A 70 kg battery slides out by hand through a door in the robot's front wall. Something must halt it before it tips off its shelf, yet let it go when it is to be lifted out.

Measure y from the robot's middle and z from the ground. The door's edge is at y 175, the battery's flank at y 165. On that flank, at z 240, sits the head of an M8 cap screw, 13 across and 8 high. It arrives at the wall's plane when the battery is 400 mm out, its middle still over the shelf. The wall is 8 mm steel, with two M6 threads at y 190, z 229 and 251. Keep clear of a 60 mm speaker opening centred at y 220, z 166.

Allow 500 N on each side of the battery. We need 50 a year, one for each side of the door.

The battery needs to pass freely and its screw head must not, so the part is a small plate that reaches past the door's edge. It runs from y 167 to 203. That leaves 2 mm to the flank and catches 6 mm of the screw head.

It lies on the wall's outer face, and the pull tries to lift it off. 500 N at 20 mm from the screws is 10 N m. The plate is 44 high and 4 thick; less its two holes, that gives about 120 MPa, which S235 carries. The 13 mm behind the screws give it a heel to press on the wall.

Two M6 screws hold it, and with them out the battery can leave. The plate is flat and symmetrical, so one laser-cut piece with 4 mm corners serves both sides. It is powder-coated. Its lower edge at z 218 clears the speaker opening by 22.

The model, in CadQuery:

```python
"""Battery stop. A screw head on the battery's flank meets it while the battery's middle is still over the shelf; it comes off for lifting out.
Drawn flat: x is the robot's y, y is the height over the screw head's middle at z 240, and z runs through the thickness, from its middle."""

import cadquery as cq

SIDES = (-1, 1)  # right, left
CLEAR = {3: 3.4, 4: 4.5, 5: 5.5, 6: 6.6, 8: 9, 10: 11, 12: 13.5, 16: 17.5}  # ISO 273, medium


def both(*values):
    return [sign * value for value in values for sign in SIDES]


def grid(us, vs):
    return [(u, v) for u in us for v in vs]


FOOT_T = 4
BATTERY_STOP = (167, 203, 22)
BATTERY_STOP_HOLES = grid((190,), both(11))

u0, u1, v1 = BATTERY_STOP

stop = (
    cq.Workplane("XY")
    .box(u1 - u0, 2 * v1, FOOT_T)
    .translate(((u0 + u1) / 2, 0, 0))
    .edges("|Z")
    .fillet(4)
    .faces(">Z")
    .workplane(origin=(0, 0, 0))
    .pushPoints(BATTERY_STOP_HOLES)
    .hole(CLEAR[6])
)

result = stop
```
